- Elbow that takes fat and hot water from a pipe above and passes them to a pipe at the side.
- Heights are from the stand. The upper pipe is 25 mm outside, upright, and ends at 60, with a 3 mm cone at its tip. It is plugged in from above, without tools, and must seal.
- The seal is a bought O-ring, 25 x 2.5 mm.
- The side pipe is 25 x 1.5 mm tube, welded on. Its axis is at 49.5 where it leaves, and falls by 0.7°.
- Above: a water pan's underside at 72. Round the cup: a 42 mm hole in a sheet floor at 65.
- No liquid may stay standing in it.
- Up to 100 °C, no pressure.
- 150 a year.

An O-ring groove needs a true bore, so the cup is turned from stainless 304 bar. The side outlet is then bored on the mill. A bent tube would have no wall for the groove.

The bore is 25.4 mm for the 25 mm pipe. The groove is 29 mm across, which leaves 2.0 mm for a 2.5 mm ring: a squeeze of 0.5 mm, or 20%. It lies from 64.5 to 67.8, above the pipe's cone, so the ring seals on the straight part. A 0.8 mm chamfer leads the pipe in.

The outlet is 22 mm wide, like the side pipe's inside. Its lowest point is 1 mm under the cup's floor, so the cup runs empty. A 25.5 mm socket holds the side pipe for welding, with play for its slope.

Outside, the cup is 40 mm across and 36 mm tall. It passes the 42 mm hole and stays 2 mm under the water pan.

The model, in FreeCAD:

```python
"""Drain cup. The elbow under the water pan, with an O-ring for the upper pipe. It is tacked to the side pipe with the water pan in place, then welded all round."""

import FreeCAD as App
import Part
from FreeCAD import Vector

DRAIN_PIPE = (25, 1.5)
CUP_D = 40
CUP_Z = (34, 70)
CUP_FLOOR = 39.5
CUP_BORE = 25.4
CUP_SOCKET = 14
CUP_GROOVE = (29, 64.5, 67.8)
LINE_Z = 49.5
LINE_HOLE = 25.5
ALONG_Y = Vector(0, 1, 0)


def turned(points):
    """A half section through (radius, z), revolved about z."""
    wire = Part.makePolygon([Vector(r, 0, z) for r, z in points + points[:1]])
    return Part.Face(wire).revolve(Vector(0, 0, 0), Vector(0, 0, 1), 360)


r, bore_r, (low, top), (groove, z0, z1) = CUP_D / 2, CUP_BORE / 2, CUP_Z, CUP_GROOVE
cup = turned([(0, low), (r, low), (r, top), (bore_r + 0.8, top), (bore_r, top - 0.8), (bore_r, z1), (groove / 2, z1), (groove / 2, z0), (bore_r, z0), (bore_r, CUP_FLOOR), (0, CUP_FLOOR)])
outlet = Part.makeCylinder(DRAIN_PIPE[0] / 2 - DRAIN_PIPE[1], CUP_D, Vector(0, 0, LINE_Z), ALONG_Y)
socket = Part.makeCylinder(LINE_HOLE / 2, CUP_D - CUP_SOCKET, Vector(0, CUP_SOCKET, LINE_Z), ALONG_Y)
cup = cup.cut(outlet).cut(socket)

result = cup
Part.show(result)
```
